Inside a robot's base, a 32 mm cable sleeve leaves the socket on the connector plate at right angles and then rolls to and fro with the waist; it must be gripped 43 mm from the plate so that no pull reaches the contacts. Seen from outside the base and measured from the sleeve's axis, the plate offers two M4 threads 30 mm above it, at 2 mm to the left and 14 mm to the right, and the bought clip wants a flat face 18 mm to the left, parallel to the axis, with an M6 thread 26 mm above it. Allow for a tug of 100 N in a dry, closed space, and for 300 pieces a year.

A clip face at right angles to a plate is an angle bracket: one strip of S235, laser cut, bent once, then drilled, tapped and zinc plated.

The thickness is 6 mm because the clip's M6 screw then finds six full millimetres of thread without a nut. Even if it came sideways, a 100 N tug at 43 mm would bend the 22 mm wide strip with 4.3 N m / 132 mm³ = 33 MPa, so strength does not decide it.

The bend has a 9 mm inside radius, 1.5 times the thickness. The foot is 46 mm long, which keeps both M4 heads on flat metal beyond the bend. The upright is 54 mm high and leaves 11 mm above the thread's centre. The thread lies 4 mm off the strip's middle, to bring the clip onto the sleeve's axis.

The model, in OpenSCAD:

```openscad
/* Harness bracket. Its foot lies on the plate's inner face at z = 0, and z runs into the base. The sleeve's axis is at x = 0, y = 38; seen from outside the base, x runs to the right and y down. */

$fn = 96;

CLEAR_M4 = 4.5;
THREAD_M6 = 6;
CLIP_REACH = 26;

SOCKET_AT = [0, -38];
HARNESS_X = -24;
HARNESS_SCREWS = [[-2, 8], [14, 8]];
BRACKET_THICK = 6;
BEND_RADIUS = 1.5 * BRACKET_THICK;

FOOT_END = 22;
HEIGHT = 54;
Y0 = -3;
Y1 = 19;
CORNER = 3;
CLIP_Z = 43;

eps = 0.01;

function arc(centre, r, from, to, steps = $fn / 4) =
    [for (i = [0 : steps]) let (a = from + (to - from) * i / steps)
        centre + r * [cos(a), sin(a)]];

// The bent sheet from the side: x across, z up.
module side() {
    outer = BEND_RADIUS + BRACKET_THICK;
    centre = [HARNESS_X + outer, outer];
    polygon(concat(
        [[FOOT_END, 0], [FOOT_END, BRACKET_THICK]],
        arc(centre, BEND_RADIUS, 270, 180),
        [[HARNESS_X + BRACKET_THICK, HEIGHT], [HARNESS_X, HEIGHT]],
        arc(centre, outer, 180, 270)
    ));
}

// What rounds the two corners of a flat that ends at x = 0, centred on y = 0.
module corners() {
    for (side = [0, 1])
        mirror([0, side, 0])
            translate([-CORNER, (Y1 - Y0) / 2 - CORNER, -eps])
                linear_extrude(BRACKET_THICK + 2 * eps)
                    difference() {
                        square(CORNER + eps);
                        circle(CORNER);
                    }
}

module harness_bracket() {
    middle = (Y0 + Y1) / 2;
    difference() {
        translate([0, Y1, 0])
            rotate([90, 0, 0])
                linear_extrude(Y1 - Y0)
                    side();

        // Rounded ends of the foot and the flange
        translate([FOOT_END, middle, 0])
            corners();
        translate([HARNESS_X + BRACKET_THICK, middle, HEIGHT])
            rotate([0, -90, 0])
                corners();

        // The thread of a clip in the flange, and the holes in the foot.
        translate([HARNESS_X - eps, -SOCKET_AT[1] - CLIP_REACH, CLIP_Z])
            rotate([0, 90, 0])
                cylinder(d = THREAD_M6, h = BRACKET_THICK + 2 * eps);
        for (at = HARNESS_SCREWS)
            translate([at[0], at[1], -eps])
                cylinder(d = CLEAR_M4, h = BRACKET_THICK + 2 * eps);
    }
}

harness_bracket();
```
